We need a piece that ties two flat side plates of a model helicopter together wherever no bearing block or tube does so. The plates are 1.6 mm thick and their inner faces stand 19 mm apart. At one place in nine both plates are doubled to 3.2 mm.

Each plate has a 2.2 mm hole opposite the other's. Some holes lie only 4 mm from the plate's edge, and nothing may stick out past it. The piece keeps the plates parallel, takes a side load of some 10 N, and must come apart with hand tools from either side without loosening the other plate. The machine vibrates in flight. Nine go in each helicopter, 540 a year.

The plates set the length at 19 mm, and either side must come off alone, so each end gets its own M2 thread instead of one long bolt through both.

I take 5 mm bright bar in 6061-T6. It stays 1.5 mm inside the nearest plate edge and leaves a 1.5 mm wall round the thread. The bar needs no turning on its diameter: it is faced to length, its edges are broken by 0.3 mm, and it is tapped from both ends.

The threads run 7.5 mm deep. An M2 × 5 screw reaches 3.4 mm in through a single plate, and an M2 × 8 reaches 4.8 mm through a doubled one, so one spacer fits every place. The 4 mm of solid metal left in the middle keeps the two screws apart.

Both screws go in with thread lock, as the machine vibrates. The round bar can then turn with the screw that is being undone and slacken the far one, so it is held by its solid middle with slim pliers, from the plates' edge, while either screw is undone.

The model, in build123d:

```python
"""Frame spacer."""

from build123d import *

Z = Vector(0, 0, 1)
LEAD_IN = 0.3
GAP = 19
SPACER_D, SPACER_TAP = 5, 7.5


def outline(points, radius=0):
    """A polygon with rounded corners."""
    area = sum(a[0] * b[1] - b[0] * a[1] for a, b in zip(points, points[1:] + points[:1]))
    with BuildSketch(mode=Mode.PRIVATE) as sketch:
        Polygon(*(points if area > 0 else points[::-1]), align=None)
        if radius:
            fillet(sketch.vertices(), radius)
    return sketch.sketch


def section(points):
    """A turned section, given as (radius, z)."""
    return Plane.XZ * outline(points)


def bush_section(bore, outside, start, end, edge=LEAD_IN):
    """A ring whose outer edges are broken."""
    r = outside / 2
    return [(bore / 2, start), (r - edge, start), (r, start + edge), (r, end - edge), (r - edge, end), (bore / 2, end)]


def bore(diameter, start, direction, depth):
    """A cutter for a plain hole from start along direction."""
    return Solid.make_cylinder(diameter / 2, depth, Plane(origin=start, z_dir=direction))


def cut(*cutters):
    add(list(cutters), mode=Mode.SUBTRACT)


with BuildPart() as spacer:
    revolve(section(bush_section(0, SPACER_D, 0, GAP)), Axis.Z)
    cut(bore(2, (0, 0, 0), Z, SPACER_TAP), bore(2, (0, 0, GAP), -Z, SPACER_TAP))

result = spacer.part
```
